- Guides and locks a sliding arm whose roller hooks behind the toe board of a tank roof and catches a trolley that tips.
- Datum: the front face of the trolley's base tube, 100 mm square. The holder projects from it toward the rim, on the same centre line.
- The arm is 90 mm square and 280 mm long, with 25 mm cross holes 75, 120, 165 and 210 mm from its rear end.
- A 25 mm pin locks it, horizontal and square to the arm, 215 mm from the datum.
- The arm's roller block, 100 mm wide, comes as near as 285 mm to the datum.
- Worst load: 28 kN toward the datum, up to 165 mm below the centre line, as a shock.
- The tipped trolley also stands on a skid under each of its two rollers. With its load it weighs 2,085 kg, so a skid pushes its arm upward with 10.2 kN, or 20.5 kN as a shock, 320 to 455 mm from the datum.
- Weather and blasting dust; the arm is reset by hand for each kind of rim.
- 40 a year.

A 90 mm square arm slides neatly in a standard 100 mm square tube with 4 mm wall: the inside is 92 mm, which leaves 1 mm a side for paint and dust. The tube also matches the base tube that it is welded to. I take S355, sawn square at both ends.

The length is 255 mm. That puts 40 mm of tube beyond the pin's centre and leaves 30 mm before the roller block. With the arm at its outermost hole, 115 mm of it still sits inside.

One 25.25 mm hole is drilled through both side walls. From the push alone, the pin bears on them with 28,000 / (2 × 4 × 25.25) = 139 MPa. The skid is harder on the hole, because the pin has less play than the arm and props it. With the arm at its outermost hole, the skid is 240 mm before the pin and the arm's rear end 75 mm behind it. The pin then takes up to 20.5 × 315 / 75 = 86 kN, or 90.5 kN together with the push, which is 448 MPa. That is over the yield point of 355 MPa, but under the 1.5 × 355 = 532 MPa that a pin hole can bear.

At the root, 28 kN × 0.165 m = 4.6 kN m over 45 cm³ gives 102 MPa, and the direct push adds 19. The skid gives 20.5 kN × 0.455 m = 9.3 kN m, or 207 MPa, and bends the tube the other way. The root is well inside 355 MPa.

The model, in CadQuery:

```python
"""Curb holder.

The origin is the middle of the tube. x runs along it toward the base tube, whose front face (the datum) is at x = 127.5; z is up.
BAY_X, the base tube's centre line, and CURB_PIN_X are measured from the tank's shell.
"""

import cadquery as cq

TUBE = 100
BAY_X = 575
CURB_HOLDER_L, CURB_HOLDER_WALL, CURB_PIN_X, CURB_PIN_HOLE = 255, 4, 310, 25.25
CURB_HOLDER_X = BAY_X - (TUBE + CURB_HOLDER_L) / 2


def tube(w, h, wall, length, corner=None):
    """A hollow section along x, w along y."""
    corner = corner or 2 * wall
    outer = cq.Workplane("XY").box(length, w, h).edges("|X").fillet(corner)
    inner = (
        cq.Workplane("XY")
        .box(length, w - 2 * wall, h - 2 * wall)
        .edges("|X")
        .fillet(corner - wall)
    )
    return outer.cut(inner)


size = TUBE
wall = CURB_HOLDER_WALL
length = CURB_HOLDER_L
holes = [CURB_PIN_X - CURB_HOLDER_X]

pins = (
    cq.Workplane("XZ")
    .pushPoints([(x, 0) for x in holes])
    .circle(CURB_PIN_HOLE / 2)
    .extrude(size, both=True)
)

result = tube(size, size, wall, length).cut(pins)
```
